This part carries the tracks of a potentiometer that reads the angle of a small cryogenic rotation stage. A two-finger wiper turns above it without end. Measured from the axis of rotation, one finger rubs at radii of 6.0 to 6.8 mm and needs a closed conductor. The other rubs at 8.4 to 9.2 mm, on a resistor that must span at least 270 degrees.

The part lies on a flat alumina ring, 24 mm outside and 11 mm inside. Three wires come through the ring in 0.6 mm holes, 11 mm above the axis and 2 mm apart. The outer two feed the resistor's ends with 2 V; the middle one takes the signal. Solder lands will sit there, outside a radius of 10 mm. A 9 mm boss passes through the middle and shifts 0.9 mm sideways at assembly.

Expect 1 to 400 K, 1e-7 mbar, 30 T and baking at 120 °C. We need 300 a year, without moulds.

Both tracks and their three leads go on one piece, so they cannot shift against each other. It is laser cut from 0.05 mm polyimide film, which insulates, is not magnetic and stands the baking. Silver and carbon are then screen printed on it.

The 11 mm bore clears the boss, which reaches 4.5 + 0.9 = 5.4 mm from the axis. Two bands, at radii of 5.5 to 7.4 mm and 7.9 to 10 mm, leave each finger at least 0.5 mm to either edge. A 0.5 mm slot parts them except at the top. There a bridge 5.6 mm wide keeps the film in one piece and lets the signal lead out.

The outer band closes under the resistor's gap, so the finger never drops off an edge. Three tails, 1.6 mm wide, run out to the wire holes. With their gaps they take 5.6 mm, or 37 degrees under the finger, which leaves about 320 for the resistor.

CAD program (OpenSCAD, mm):

```openscad
// Track film.

$fn = 96;

centre_d = 11;                              // passes the 9 mm boss, even 0.9 mm off the axis
ring_d = 24;
film_t = 0.05;
pad_w = 1.6;
pad_pitch = 2;
pad_hole_d = 0.6;
pad_hole_y = 11;
pad_od = 23.8;                              // the pads lie on the film's three tails, outside the wiper's path
resistor_od = 20;
resistor_id = 15.8;
collector_od = 14.8;
tail_root = 1;                              // the tails' overlap with the ring, on diameter


// Pierced strips from this diameter out to the rim.
module tails(inner_d, places = [-1, 0, 1]) {
    difference() {
        intersection() {
            for (i = places)
                translate([i * pad_pitch - pad_w / 2, 0])
                    square([pad_w, ring_d]);
            circle(d = pad_od);
        }
        for (i = places)
            translate([i * pad_pitch, pad_hole_y])
                circle(d = pad_hole_d);
        circle(d = inner_d);
    }
}


// A ring, open by so much at the top.
module arc_band(outer_d, inner_d, gap = 0) {
    difference() {
        circle(d = outer_d);
        circle(d = inner_d);
        if (gap > 0)
            translate([-gap / 2, 0])
                square([gap, ring_d]);
    }
}


linear_extrude(height = film_t) {
    difference() {
        arc_band(resistor_od, centre_d);
        arc_band(resistor_id, collector_od, 2 * pad_pitch + pad_w);
    }
    tails(resistor_od - tail_root);
}
```
